This rib closes the centre wing of a search drone where an outer wing plugs on, and also holds the outboard side of two rotor-boom sockets, whose rotors push up with 31 N each at y -440 and 440; a second rib inboard takes half the moment. From a datum on the chord plane midway between the rotors, y aft and z up, there are bonded neighbours, namely a carbon sleeve 18 mm across at y 38, z 1, socket tenons 8 x 4 mm at y -99 and 99, z -3, an electrical socket 10 mm across at y -56, z 3, and a latch block glued flat to the inboard face from y -31 to -9, below z -2, and pieces of the outer wing that pass through, namely 3.95 mm pins at y -126 and 126, z -2.5, which fit 4.5 mm holes in the boom sockets, and a tongue 14 x 4 mm at y -20, z 0. The wing's skins, 368 mm in chord and about 38 mm apart at most, enclose it, and 100 are made a year.

Half of 31 N x 478 mm reaches the sleeve through this rib, 7.4 N m. Beside the sleeve hole that means roughly 50 MPa, too much for thin plywood and easy for 6061-T6, so the rib is laser-cut from 3 mm sheet.

The openings fall into two kinds. Bonded neighbours get close fits: 18.1 mm for the sleeve, 10.1 mm for the electrical socket, and 0.15 mm of adhesive round each tenon.

The outer wing's pieces get room. The pin holes are 4.8 mm, so a pin touches its 4.5 mm hole in the boom socket before it touches the rib's sharp edge. The tongue has 0.4 mm on every side. These openings therefore do not decide where the wing sits, and the wing does not jam on them as it slides on.

Five windows lighten the rib between these openings. They keep 3 mm strips along both skins, where the bending load runs, and stop 2 mm short of the latch block on each side, so that it has metal to bond to.

The part in CadQuery (millimetres):

```python
"""End rib, drawn flat: the solid's x is the datum's y (aft), its y is the datum's z (up), and its z = 0 is the middle of the sheet.
In the constants' names and the functions of the wing's surface, x runs along the span, y aft and z up."""

import math
import cadquery as cq

SIDES = (1, -1)  # rear, front
PLY, GLUE = 3, 0.15  # ribs and bond line
SKIN = 0.95
INNER = SKIN + GLUE  # depth of whatever is bonded under the skin
LEAD_Y, TRAIL_Y = -170, 198
CHORD = TRAIL_Y - LEAD_Y
EDGE = 1.2  # half of the trailing edge's thickness
AEROFOIL = ((0, 0, 0), (2, 9, 6), (6, 16, 9.5), (12, 22, 12), (20, 25, 13), (27, 25, 14),
            (40, 21, 15), (50, 16, 15), (62, 10, 14), (75, 4, 10), (87, 1.5, 5), (100, 0, 0))
PIN_Y = 126
PIN_Z = -2.5
PIN_D = 4
SOCKET_TENON, SOCKET_TENON_AT = (8, 4), (99, -3)  # into the rib on each side
JOINER_Y = 38
JOINER_Z = 1
JOINER_SLEEVE = 18
TONGUE_Y = -20
TONGUE_WIDE = 14
TONGUE_THICK = 4
WING_PLUG_Y, WING_PLUG_Z = -56, 3


def slopes(rows, column):
    rates = [(b[column] - a[column]) / (b[0] - a[0]) for a, b in zip(rows, rows[1:])]
    return [r[0] for r in rows], [rates[0], *(2 * p * q / (p + q) if p * q > 0 else 0 for p, q in zip(rates, rates[1:])), rates[-1]]


def curve(rows, at, column=1):
    """A fair curve through a column of a table, which never overshoots its rows."""
    places, rates = slopes(rows, column)
    k = min(max(sum(place <= at for place in places) - 1, 0), len(rows) - 2)
    step = places[k + 1] - places[k]
    t = min(max((at - places[k]) / step, 0), 1)
    return ((1 + 2 * t) * rows[k][column] + t * step * rates[k]) * (1 - t) ** 2 + ((3 - 2 * t) * rows[k + 1][column] + (t - 1) * step * rates[k + 1]) * t * t


ROUND_NOSED = tuple((math.sqrt(row[0] / 100), *row[1:]) for row in AEROFOIL)


def aerofoil(u, side):
    """Height of the section at the share u of its chord."""
    return curve(ROUND_NOSED, math.sqrt(u), 1 if side > 0 else 2) + EDGE * u


def height(y, side):
    """Distance of the upper or lower surface from the chord plane."""
    return aerofoil(min(max((y - LEAD_Y) / CHORD, 0), 1), side)


def inside(y, side, depth=INNER):
    """The same for the surface that lies depth under the skin's outside."""
    lean = height(y + 0.5, side) - height(y - 0.5, side)
    turns = (math.atan(lean) * share for share in (0.9, 1, 1.1, 1.2, 1.35))
    return min(height(y - depth * math.sin(a), side) - depth * math.cos(a) for a in turns)


def contour(start, end, side):
    """Points under the skin along the rib."""
    count = max(round(abs(end - start) / 14), 8)
    shares = [k / count for k in range(count + 1)]
    places = [start + (end - start) * s * s * (2 - s) for s in shares]
    return [(v, side * inside(v, side)) for v in places]


def rib_window(start, end, margin):
    places = (start, (start + end) / 2, end)
    corners = [(v, side * inside(v, side, INNER + margin)) for side in (-1, 1) for v in places[::-side]]
    return (
        cq.Workplane("XY")
        .workplane(offset=-PLY)
        .polyline(corners)
        .close()
        .extrude(2 * PLY)
        .edges("|Z")
        .edges("<X or >X")
        .fillet(2.5)
    )


pin_hole, tongue_play = PIN_D + 0.8, 0.8
windows = ((-152, -134), (-90, -66), (-46, -33), (-7, 22), (54, 88))

# The room between the shells
lower = contour(LEAD_Y + 3, 172, -1)
upper = contour(LEAD_Y + 3, 172, 1)

rib = (
    cq.Workplane("XY")
    .workplane(offset=-PLY / 2)
    .moveTo(*lower[0])
    .spline(lower[1:], includeCurrent=True)
    .lineTo(*upper[-1])
    .spline(upper[-2::-1], includeCurrent=True)
    .close()
    .moveTo(JOINER_Y, JOINER_Z)
    .circle(JOINER_SLEEVE / 2 + 0.05)
    .pushPoints([(PIN_Y, PIN_Z), (-PIN_Y, PIN_Z)])
    .circle(pin_hole / 2)
    .moveTo(TONGUE_Y, 0)
    .rect(TONGUE_WIDE + tongue_play, TONGUE_THICK + tongue_play)
    .moveTo(WING_PLUG_Y, WING_PLUG_Z)
    .circle(5.05)
    .extrude(PLY)
)

for start, end in windows:
    rib = rib.cut(rib_window(start, end, 3))

for end in SIDES:
    socket = (
        cq.Workplane("XY")
        .box(*(size + 2 * GLUE for size in SOCKET_TENON), 2 * PLY)
        .edges("|Z")
        .fillet(0.5)
        .translate((end * SOCKET_TENON_AT[0], SOCKET_TENON_AT[1], 0))
    )
    rib = rib.cut(socket)

result = rib
```
